A child opens this door by hand to change a toy quadcopter's battery, with the toy either way up. Datum: body centre, ground z 0, tail +x. The door slides off aft.
- Battery box: 51 x 31.4 outside, corner radius 9, bottom z 13.1. Its rear end is missing aft of x 16.8, up to z 19.3.
- Floor opening: 23.5 wide from x -19.4 aft; the ledges beside it have their top at z 14.1.
- Two walls above, y ±10.3 to ±11.35, with lower edges at z 15.4.
- Lugs between x -3 and 3, with passages from y ±11.2 to ±13.7, up to z 19.3.
- The cell, 20 wide and 12 g with its plug, lies at z 14.4.
- It stays shut in flight and bumps, and opens without tools.
- 200,000 a year.

Opening by hand means sprung latches, and ABS is springy enough to mould them with the door.

The 1 mm plate is 23.2 wide, and the box's rear end is part of it. Side rails run on the ledges and ribs under the two walls, each with 0.15 of play, so the door is guided from both sides and works upside down. The leading ends are ramped to find the track.

Each rear rail carries a latch 1.5 thick, 4.4 high and about 11 long to its barb. Passing the lug bends it 0.5: 3 x 2200 x 1.24 x 0.5 / 11³ = 3 N, at about 1 % strain. The barb's catching face stands at 40° to the travel, so it locks only from a friction of 1.2. The two latches together take 2 x 3 x (0.2 + 0.84) / (1 - 0.2 x 0.84) = 7.5 N at a friction of 0.2, and 14 N at the 0.5 that dry ABS on ABS can reach. A face at 55° would take 14 to about 40 N over the same range: too much for a child's thumb in so shallow a recess. The 7.5 N is still over 300 times the weight of the 2 g door. The pull is to be tried with children.

A half-round recess, 0.3 deep, gives the thumb a hold. Two thin runners carry the cell.

The part in CadQuery (millimetres):

```python
"""Battery door."""

import math
import cadquery as cq

WALL = 0.9  # the mouldings' wall
PLATE = 1  # wide flat walls
LEAN = 0.75  # draft, in degrees
SHUT_OFF = math.tan(math.radians(3))  # lean of the edges along which a mould's halves slide together
PLAY = 0.15  # between mouldings
RING_BOTTOM = 23
BOX_L = 51
BOX_W = 31.4
BOX_CORNER_R = 9
BOX_BOTTOM = 13.1
BOX_FLOOR = BOX_BOTTOM + PLATE
BOX_SKIN = [(BOX_BOTTOM, 0.13), (RING_BOTTOM, 0)]  # height, and how far inside the outline
BOX_EDGE_R = 0.9
BOX_ROOM = [(BOX_FLOOR, 1.45), (BOX_FLOOR + 0.4, 1.15), (RING_BOTTOM, PLATE)]
DOOR_W = 23.5
DOOR_FRONT = -19.4
DOOR_CAP = 16.8  # from here aft the door is the box's whole end
DOOR_CAP_TOP = 19.3
THUMB_R = 8.5
THUMB_DEPTH = 0.3
LUG_L = 6
NOTCH_Y = 13.7
RAIL_BOTTOM = BOX_FLOOR + PLAY
RAIL_TOP = RAIL_BOTTOM + PLATE
RAIL_Y = NOTCH_Y - PLAY
RIB_Y = 10.55  # inside the ribs that carry the rails
RAMP = 1.2  # long, on all that enters the door's track
LATCH_ROOT = 7.6
LATCH_TIP = -6
LATCH_T = 1.5
LATCH_H = 4.4
LATCH_TOP = RAIL_BOTTOM + LATCH_H
BARB = 0.5
BARB_ANGLE = 40  # to the door's travel; it lets go up to a friction of 1.2
CELL_Z = BOX_FLOOR + THUMB_DEPTH


def box_outline(inset):
    return cq.Sketch().rect(BOX_L - 2 * inset, BOX_W - 2 * inset).vertices().fillet(BOX_CORNER_R - inset)


def box_body(rows):
    """A body through the box's outlines, given as (height, inset)."""
    sections = [box_outline(inset).moved(cq.Location(cq.Vector(0, 0, z))) for z, inset in rows]
    return cq.Workplane("XY").placeSketch(*sections).loft(ruled=True)


def upright(points, bottom, top, taper=0):
    """A polygon drawn up, with draft if taper is given."""
    return cq.Workplane("XY", origin=(0, 0, bottom)).polyline(points).close().extrude(top - bottom, taper=taper)


def prism(side, y0, y1):
    """An outline of (x, z) points, drawn out along y."""
    return cq.Workplane("XZ", origin=(0, y0, 0)).polyline(side).close().extrude(y0 - y1)


def door_cap_room(play=0, bottom=BOX_BOTTOM - 1):
    """The box's rear end, which belongs to the door."""
    seam = lambda z: (DOOR_CAP + play + SHUT_OFF * (z - (BOX_BOTTOM + DOOR_CAP_TOP) / 2), z)
    return prism([seam(bottom), (BOX_L, bottom), (BOX_L, DOOR_CAP_TOP - play), seam(DOOR_CAP_TOP - play)], -BOX_L, BOX_L)


def thumb_disc(z, r):
    """The half disc of the thumb recess, in front of the cap."""
    return (
        cq.Workplane("XY", origin=(DOOR_CAP, 0, z))
        .moveTo(0, r)
        .threePointArc((-r, 0), (0, -r))
        .close()
        .extrude(THUMB_DEPTH)
    )


def make_battery_door():
    """Slides aft: its rails run on the belly's ledges and its ribs under the guide walls. A sprung latch in each rail catches in front of the belly's lug."""
    front, half, cap = DOOR_FRONT + PLAY, DOOR_W / 2 - PLAY, DOOR_CAP + PLAY
    latch_in, catch, run, rail_end = RAIL_Y - LATCH_T, -LUG_L / 2 - 0.03, 1 / math.tan(math.radians(BARB_ANGLE)), LATCH_TIP - 1.2
    front_rail = [(front + 1, half), (front + 3, RAIL_Y), (rail_end, RAIL_Y), (rail_end, half)]
    latch = [(LATCH_ROOT, half), (LATCH_ROOT, latch_in), (catch - 1, latch_in), (LATCH_TIP, latch_in + 0.3), (LATCH_TIP, RAIL_Y - 0.35), (catch - 0.85, NOTCH_Y + BARB),
             (catch - run * BARB, NOTCH_Y + BARB), (catch + run * PLAY, RAIL_Y), (cap + 0.1, RAIL_Y), (cap + 0.1, half)]
    ribs = [(front, rail_end), (LATCH_ROOT, cap + PLATE)]

    door = (
        box_body(BOX_SKIN)
        .faces("<Z")
        .edges()
        .fillet(BOX_EDGE_R)
        .cut(box_body(BOX_ROOM))
        .intersect(door_cap_room(PLAY))
    )
    door = door.union(
        cq.Workplane("XY", origin=(front, 0, BOX_BOTTOM))
        .box(DOOR_CAP + 1 - front, 2 * half, PLATE, centered=(False, True, False))
    )

    parts = [
        prism([(start, BOX_FLOOR), (end, BOX_FLOOR), (end, RAIL_TOP), (start + RAMP, RAIL_TOP), (start, RAIL_TOP - 0.8)], RIB_Y, half)
        for start, end in ribs
    ]
    parts.append(prism([(front, BOX_FLOOR), (DOOR_CAP, BOX_FLOOR), (DOOR_CAP, CELL_Z), (front + RAMP, CELL_Z)],
                       (THUMB_R - WALL) / 2, (THUMB_R + WALL) / 2))  # runner under the cell
    parts += [upright(rail, RAIL_BOTTOM, RAIL_TOP) for rail in (front_rail, latch)]
    parts.append(upright(latch[::-1], RAIL_TOP, LATCH_TOP, LEAN))
    parts.append(  # ties the latch's root to the cap
        cq.Workplane("XY", origin=(cap + 0.05 + PLATE / 2, (half + BOX_W / 2 - WALL / 2) / 2, BOX_FLOOR))
        .rect(PLATE + 0.1, BOX_W / 2 - WALL / 2 - half)
        .extrude(LATCH_TOP - BOX_FLOOR, taper=LEAN)
    )
    for part in parts:
        door = door.union(part).union(part.mirror("XZ"))

    for nose in (front + 1, LATCH_TIP):
        ramp = prism([(nose, RAIL_BOTTOM), (nose + 2 * RAMP, RAIL_BOTTOM), (nose, RAIL_BOTTOM + 0.4)], half, BOX_W)
        door = door.cut(ramp).cut(ramp.mirror("XZ"))

    # thumb recess, and the wall behind it
    return door.union(thumb_disc(BOX_FLOOR, THUMB_R + 0.6)).cut(thumb_disc(BOX_BOTTOM, THUMB_R))


result = make_battery_door()
```
